The knee axle of a humanoid robot passes through two aluminium cheeks with a steel spacer between them. At its far end something must pull this stack together. That is your piece.

The axle is 15 mm across and ends 0.5 mm inside the outer cheek's face. It has an M8 thread in its centre, 16 mm deep. The cheek's hole is also 15 mm, and its edge is rounded to an 18 mm radius about the axle. A cable saddle begins 16 mm above the axis. The spacer is 18 mm outside.

The screw pulls with about 15 kN when tightened, and must not work loose under running shocks. It is dry but exposed to dust and sweat from hands. Each robot has two knees, so 200 a year.

The screw pulls in the middle, over an axle that stops short, while the cheek holds the rim. The piece must therefore carry 15 kN across that step. It is 42CrMo4 steel, turned from bar and nickel plated against rust.

The washer is 24 mm across and 3 mm thick. It rests on a ring from 15 to 24 mm, or 276 mm², and presses the aluminium with 54 MPa on average. At the edge of a 14 mm screw head the shear is 15,000 / (π × 14 × 3) = 114 MPa, modest for this steel. Bending asks more. The washer dishes a little, so the cheek carries it mostly near the hole's edge. From the middle of the head's ring, 11.5 mm across, to that edge at 15 mm the lever is 1.75 mm. The moment in the ring is 15,000 × 1.75 / (2π) = 4,180 N mm, on a section of 7.5 × 3² / 6 = 11.25 mm³: about 370 MPa. The bar must therefore be bought quenched and tempered, when it yields at about 750 MPa.

Its 12 mm radius stays clear of the saddle at 16 mm and inside the cheek's edge. The bore is 9 mm for the M8 screw, and the outer rim has a 1 mm chamfer.

CAD program (FreeCAD, mm):

```python
"""Knee cap."""

import FreeCAD as App
import Part
from FreeCAD import Vector

CLEARANCE = {2: 2.4, 2.5: 2.9, 3: 3.4, 4: 4.5, 5: 5.5, 6: 6.6, 8: 9}

DIAMETER = 24
THICKNESS = 3
CHAMFER = 1

cap = Part.makeCylinder(DIAMETER / 2, THICKNESS)
top_rim = [e for e in cap.Edges if abs(e.CenterOfMass.z - THICKNESS) < 1e-4]
cap = cap.makeChamfer(CHAMFER, top_rim)

bore = Part.makeCylinder(CLEARANCE[8] / 2, THICKNESS + 2, Vector(0, 0, -1))

result = cap.cut(bore)
Part.show(result)
```
